Please design the thick middle layer of a folding joystick's base. It fills the height from 1.52 to 2.72 mm above the underside, and is bonded on both faces.

Datum: base centre, y to the rear. The base is 70 x 75 mm, with 3 mm stacking dowels at (2.9, ±17.3).

- Three folded legs, 15.3 mm wide, reach 36.9 mm out from (5.5, 0) at 180, 300 and 60°. They swing up and out through the part.
- Electronics rise into it. Their fields are x -31.5 to -10.5, y 10 to 28.7; 29 x 13 mm centred at (-16.5, -25.5); and, beside each leg, 11 x 5.4 mm centred 23 mm along it and 12.8 mm to its left, looking outward.
- A socket shell 8.94 mm wide, centred on x = -21, runs 7.35 mm in from the rear edge. Its solder takes normal plugging; a hard push of 20 N should find a backing.

100 a year.

One 1.2 mm sheet of phenolic laminate fills the height. It insulates, bonds well and is laser-cut, so the many openings cost only cutting time.

The three leg channels are 16 mm wide and end 37.5 mm from the mechanism's centre. That leaves about 0.35 mm beside a folded leg and 0.6 mm at its tip. Pockets follow the fields of the electronics, and at least 2 mm of wall stays between the channels and the pockets.

The socket's notch leaves 0.15 mm round the shell. Behind it the sheet keeps a bridge 1.25 mm wide, between notch and electronics. In normal use the shell doesn't touch it; a hard push closes the gap. As a simple beam across the 9.24 mm notch, the bridge would see 20 × 9.24 / 8 over 1.2 × 1.25² / 6, or 74 MPa, before the sheet bonded over it helps.

CAD program (build123d, mm):

```python
"""Filler. It closes round the socket's shell, above the socket's solder legs and tails, and backs it against a hard push of the plug.
z = 0 is its own underside, 1.52 mm above the base's."""

from build123d import *

PLAY = 0.2
RUN = 0.3
BASE_X, BASE_Y = 70, 75
FILLER_T = 1.2
CENTRE_X = 5.5
LEG_ANGLES = (180, 300, 60)
CHANNEL_W, CHANNEL_END = 16, 37.5
DOWEL_D, DOWEL_X, DOWEL_Y = 3, 2.9, 17.3
DOWELS = [(DOWEL_X, DOWEL_Y), (DOWEL_X, -DOWEL_Y)]
BOARD_Y = 72
DRIVER_AT, DRIVER_POCKET = (23, 12.8), (11, 5.4)  # beside each leg
LOGIC_AT, LOGIC_POCKET = (-21, 20), (21, 20)
GUARD_AT, GUARD_POCKET, POCKET_R = (-16.5, -25.5), (29, 13), 0.8
SOCKET_AT = (LOGIC_AT[0], BASE_Y / 2)  # its mouth is flush with the base's rear edge, so that any plug goes fully home
SOCKET_W = 8.94
SOCKET_L = 7.35
SOCKET_POCKET = (13.4, 8.4)
SOCKET_STOP = 1.4
LEGS = [Pos(CENTRE_X, 0) * Rot(0, 0, angle) for angle in LEG_ANGLES]
ALONG = (Align.MIN, Align.CENTER)


def spokes(start, end, width):
    """One slot under each leg."""
    with BuildSketch(mode=Mode.PRIVATE) as slots:
        with Locations(*LEGS), Locations((start, 0)):
            Rectangle(end - start, width, align=ALONG)
    return slots.sketch


def socket_notch(margin=RUN / 2, radius=RUN / 2):
    """Room for the socket's shell, in the rear edge of every layer under the cover."""
    with BuildSketch(mode=Mode.PRIVATE) as notch:
        with Locations(SOCKET_AT):
            RectangleRounded(SOCKET_W + 2 * margin, 2 * (SOCKET_L + margin), radius)
    return notch.sketch


def reliefs():
    """Room for the electronics between the legs, and for the socket with its solder legs; behind and beside the shell's notch, this part fills the socket's room again."""
    with BuildSketch(mode=Mode.PRIVATE) as pockets:
        with Locations(*LEGS), Locations(DRIVER_AT):
            RectangleRounded(*DRIVER_POCKET, POCKET_R)
        with Locations(LOGIC_AT):
            RectangleRounded(*LOGIC_POCKET, POCKET_R)
        with Locations(GUARD_AT):
            RectangleRounded(*GUARD_POCKET, POCKET_R)
        with Locations((SOCKET_AT[0], BOARD_Y / 2 + PLAY / 2)):
            RectangleRounded(*SOCKET_POCKET, POCKET_R, align=(Align.CENTER, Align.MAX))
        add(socket_notch())
    return pockets.sketch


def base_layer(thickness, *openings):
    """A sheet of the base, with the two holes by which the layers are stacked on dowels."""
    with BuildPart() as layer:
        with BuildSketch():
            Rectangle(BASE_X, BASE_Y)
            with Locations(*DOWELS):
                Circle(DOWEL_D / 2, mode=Mode.SUBTRACT)
            for opening in openings:
                add(opening, mode=Mode.SUBTRACT)
        extrude(amount=thickness)
    return layer.part


with BuildSketch() as pockets:
    add(reliefs())
    with Locations(SOCKET_AT):
        Rectangle(LOGIC_POCKET[0], 2 * (SOCKET_L + SOCKET_STOP), mode=Mode.SUBTRACT)

result = base_layer(FILLER_T, pockets.sketch, socket_notch(), spokes(0, CHANNEL_END, CHANNEL_W))
```
